Each end of a back gauge's hollow aluminium beam needs a cover that keeps dust out and stops a sliding saddle from running off; with two ends per machine that makes 600 a year. The beam's end is 100 mm wide and 50 high with 2 mm corner radii, and has M6 threads 16 mm deep at mid-width, 12 and 38 mm below the top; a T-slot opens in its rear face, 25 mm below the top, and the saddle's T-nut is pushed by hand against the cover there. At that point the saddle itself, which sits closely over the beam's top, front edge and rear, reaches 12.5 mm past the beam's end.

The saddle overhangs the beam's end when its T-nut reaches the stop, so nothing may stand out beyond the beam's outline. The cap therefore repeats it exactly: 100 x 50 mm with 2 mm corners.

A flat plate does the whole job. It shuts both hollows against dust and closes the T-slot, where it stops the nut. The outline and both holes are laser-cut in one pass from 3 mm 5052 sheet, with no bends or later drilling, and the plate is anodised.

The load is only a saddle slid by hand. Two 6.6 mm holes, one above the other at mid-width, give the M6 screws 0.6 mm of play, enough to line the edges up with the beam. Two screws also keep the plate from turning, which would push a corner into the saddle's way.

The part in build123d (millimetres):

```python
"""Beam cap."""

from build123d import *

BEAM_W = 100
BEAM_H = 50
BEAM_CAP_HOLES = [(0, -12), (0, -38)]
METRIC = {3: (0.5, 3.4, 5.5, 6.5, 5.5, 2, 2.4), 4: (0.7, 4.5, 7, 8, 7, 2.8, 3.2), 5: (0.8, 5.5, 8.5, 10, 8, 3.5, 4.7), 6: (1, 6.6, 10, 11, 10, 4, 5.2),
          8: (1.25, 9, 13, 15, 13, 5.3, 6.8), 10: (1.5, 11, 16, 18, 16, 6.4, 8.4), 12: (1.75, 13.5, 18, 20, 18, 7.5, 10.8),
          16: (2, 17.5, 24, 26, 24, 10, 14.8), 20: (2.5, 22, 30, 33, 30, 12.5, 18), 24: (3, 26, 36, 40, 36, 15, 21.5)}
PITCH, CLEAR, CAP_HEAD, COUNTERBORE, FLATS, HEX_HEAD, NUT_HEIGHT = ({d: row[k] for d, row in METRIC.items()} for k in range(7))
CUT = Mode.SUBTRACT
WAY = {"x": (1, 0, 0), "y": (0, 1, 0), "z": (0, 0, 1), "-x": (-1, 0, 0), "-y": (0, -1, 0), "-z": (0, 0, -1)}
CENTRE = [(0, 0)]


def across(axis, where):
    return {"x": Plane.YZ.offset(where), "y": Plane.XZ.offset(-where), "z": Plane.XY.offset(where)}[axis]


def outline(corners):
    """A sketch through corners (u, v) or (u, v, radius)."""
    if sum(a[0] * b[1] - b[0] * a[1] for a, b in zip(corners, [*corners[1:], corners[0]])) < 0:
        corners = corners[::-1]
    with BuildSketch() as sketch:
        Polygon(*[c[:2] for c in corners], align=None)
        for u, v, radius in (c for c in corners if len(c) == 3 and c[2]):
            fillet(sketch.vertices().sort_by_distance((u, v, 0))[0], radius)
    return sketch.sketch


def oblong(u0, u1, v0, v1, radius=0):
    return outline([(u0, v0, radius), (u1, v0, radius), (u1, v1, radius), (u0, v1, radius)])


def prism(axis, section, start, end, mode=Mode.ADD):
    section = outline(section) if isinstance(section, list) else section
    extrude(across(axis, min(start, end)) * section, abs(end - start), dir=WAY[axis], mode=mode)


def boss(axis, d, start, end, places=CENTRE, mode=Mode.ADD):
    with BuildSketch() as rounds:
        with Locations(*places):
            Circle(d / 2)
    prism(axis, rounds.sketch, start, end, mode)


def bore(axis, d, start, end, places=CENTRE):
    boss(axis, d, start, end, places, CUT)


with BuildPart() as cap:
    prism("x", oblong(-BEAM_W / 2, BEAM_W / 2, -BEAM_H, 0, 2), -1.5, 1.5)  # closes the T-slot
    bore("x", CLEAR[6], -1.5, 1.5, BEAM_CAP_HOLES)

result = cap.part
```
